This rod links the piston of a robot's spring balancer to an eye on the swinging arm. It is always in tension, between 28 and 46 kN, and slides 269 mm as the arm goes from upright to level.

Lengths run from the end that stands in the piston:
- 0 to 22 mm: socket in the piston, 50.25 mm across; the joint there is welded.
- 597 to 637 mm with the rod drawn in: a PTFE-lined guide ring with a 50 mm bore, then a rubber wiper for 50 mm.
- 668 mm: shoulder of the eye, whose M36x4 shank reaches 45 mm into the rod.
- A fixed tube, 25 mm across, enters from the piston end for 335 mm and must not touch.

The outer end works in the open, among dust and coolant. It must not rust or wear the guide ring. 300 rods a year.

The fixed tube inside makes this a hollow rod, so it starts as thick-walled steel tube, 50.8 mm outside and 31.75 mm inside. The bore leaves 3.4 mm round the fixed tube. S355 can be welded to the piston.

The outside is finished to 49.95 mm, which gives 0.05 mm of play in the guide ring. It is chromed, because paint would wear off in the ring and bare steel would rust outside the wiper. The first 40 mm at the piston end stay free of chrome, which would spoil the weld and give off poisonous fumes there. The guide ring never comes nearer to that end than 597 − 269 = 328 mm.

The bore nearly equals the core size of an M36x4 thread, so the eye's thread is cut straight into it, 52 mm deep for the 45 mm shank. That is the weakest section: 46,000 / (π/4 × (49.95² − 36²)) = 49 MPa. The length is 668.35 mm, with no shoulders, so the whole outside can be finished in one pass.

The guide ring and the wiper are pushed on over the outer end before the eye is screwed in. With only 0.05 mm of play, a square edge would shave the ring's lining, and it would cut the wiper's lip. So the end has a smooth chamfer, 5 mm long at 15° to the axis, which brings it down to 47.3 mm across. It starts at 663 mm, outside the wiper even with the rod drawn in. The wall is thinner there, but the rod carries its full pull only from the inner end of the eye's thread, so the 49 MPa stand.

CAD program (CadQuery, mm):

```python
"""Piston rod."""

import math
import cadquery as cq

DRILL_POINT = 140
PLATE_THICK = 6.35

PISTON_BUSH = (25, 28, 25)
ROD_TUBE = (50.8, 9.525)
ROD_TO = 378
GUIDE_RING = (50, 55, 40)
ROD_D = GUIDE_RING[0] - 0.05
ROD_LEAD = (5, 15)  # the smooth chamfer over which the guide ring and the wiper are pushed on: its length, and its angle to the axis
SPRING_FROM = -300
PISTON_RIM = 10
PISTON_BACK = SPRING_FROM - PLATE_THICK - PISTON_RIM
ROD_FROM = PISTON_BACK + PISTON_BUSH[2] + 1
EYE_THREAD = (36, 4)
EYE_SHANK = 45

length = ROD_TO - ROD_FROM
bore = ROD_TUBE[0] - 2 * ROD_TUBE[1]
profile = [
    (bore / 2, 0),
    (ROD_D / 2, 0),
    (ROD_D / 2, length - ROD_LEAD[0]),
    (ROD_D / 2 - ROD_LEAD[0] * math.tan(math.radians(ROD_LEAD[1])), length),
    (bore / 2, length),
]
rod = cq.Workplane("XZ").polyline(profile).close().revolve(360, (0, 0, 0), (0, 1, 0))

# The tapped hole for the eye, with its drill point
size, pitch = EYE_THREAD
thread = EYE_SHANK + 7
deep = thread + 2 * pitch
r = (size - pitch) / 2
lead = 0.5
eye = (
    cq.Workplane("XZ", origin=(0, 0, length))
    .polyline([
        (0, lead),
        (size / 2, lead),
        (size / 2, -thread),
        (r, -thread),
        (r, -deep),
        (0, -deep - r * math.tan(math.radians(90 - DRILL_POINT / 2))),
    ])
    .close()
    .revolve(360, (0, 0, 0), (0, 1, 0))
)

result = rod.cut(eye)
```
